- Drives the base axis of a robot arm from a servo motor; 300 needed a year.
- Datum: the motor shaft's shoulder, z = 0, with the shaft along +z.
- Shaft: Ø19, ends at z = 34, with a 6 mm key and an M6 thread in its end.
- Mating wheel: module 1.5, 82 teeth, 20° pressure angle, centre distance 80.25 mm. Its teeth lie from z = 20 to z = 38.
- Room: a Ø44 opening down to z = 19; a fixed face at z = 43 must also clear the end screw and washer, 5.3 mm together.
- Torque 4.8 N m continuous, 12 N m peak, both ways, up to 3,000 rpm.
- Runs in grease. Backlash of the pair should be about 0.06 mm; the wheel's teeth give half of it.

The centre distance settles the teeth: 2 × 80.25 / 1.5 − 82 = 25. The tip is Ø40.5, so the pinion passes the Ø44 opening with the motor.

Peak tooth force is 12 / 0.01875 = 640 N. The teeth run from z = 16 to 35 and meet the wheel over 15 mm, so bending is 640 / (15 × 1.5 × 0.34) = 84 MPa. Bending is mild; wear over many reversals decides for 16MnCr5, turned, hobbed and case-hardened. The bore is ground afterwards, because hardening moves it.

A Ø32 hub carries the teeth down from the shoulder. The keyway runs the full length and leaves at least 4.2 mm of steel under the tooth roots. The pinion is 35 mm long, 1 mm past the shaft's end, so the end washer clamps the pinion and not the shaft. The teeth are thinned by 0.03 mm for their half of the backlash.

The model, in CadQuery:

```python
"""J1 pinion."""

import math
import cadquery as cq


def polar(r, angle):
    return r * math.cos(math.radians(angle)), r * math.sin(math.radians(angle))


def involute(module, teeth, backlash, radius):
    """Half the angle of a 20 degree tooth at that radius, in degrees."""
    pressure = math.radians(20)
    rolled = math.acos(min(module * teeth / 2 * math.cos(pressure) / radius, 1))
    return math.degrees((math.pi / 2 - backlash / module) / teeth + math.tan(pressure) - pressure - math.tan(rolled) + rolled)


shaft = 19
hub = 32
size = 0.3
width, deep = 6, 2.8  # DIN 6885: width, depth in the hub
module, teeth, z0, z1, backlash = 1.5, 25, 16, 35, 0.03

bore = shaft / 2
tip = module * (teeth / 2 + 1)
root = tip - 2.25 * module

# A turned profile with every square outside corner chamfered.
profile = [
    (bore, size),
    (bore + size, 0),
    (hub / 2 - size, 0),
    (hub / 2, size),
    (hub / 2, z0),
    (tip - size, z0),
    (tip, z0 + size),
    (tip, z1 - size),
    (tip - size, z1),
    (bore + size, z1),
    (bore, z1 - size),
]
part = cq.Workplane("XZ").polyline(profile).close().revolve(360, (0, 0), (0, 1))

keyway = cq.Workplane("XY").box(bore + deep, width, z1, centered=(False, True, False))
part = part.cut(keyway)

start = max(root, module * teeth / 2 * math.cos(math.radians(20)))
flank = [(r, involute(module, teeth, backlash, r)) for r in (start, (start + tip) / 2, tip + 0.1)]
step = 360 / teeth
one = [polar(r, a) for r, a in flank]
other = [polar(r, step - a) for r, a in flank]

gap = (
    cq.Workplane("XY", origin=(0, 0, z0))
    .moveTo(*one[0])
    .threePointArc(one[1], one[2])
    .lineTo(*polar(tip + 1, step / 2))
    .lineTo(*other[2])
    .threePointArc(other[1], other[0])
    .lineTo(*polar(root, step - flank[0][1]))
    .lineTo(*polar(root, flank[0][1]))
    .close()
    .extrude(z1 - z0)
)
gaps = cq.Workplane("XY").polarArray(0, 0, 360, teeth).eachpoint(lambda loc: gap.val().moved(loc))

result = part.cut(gaps)
```
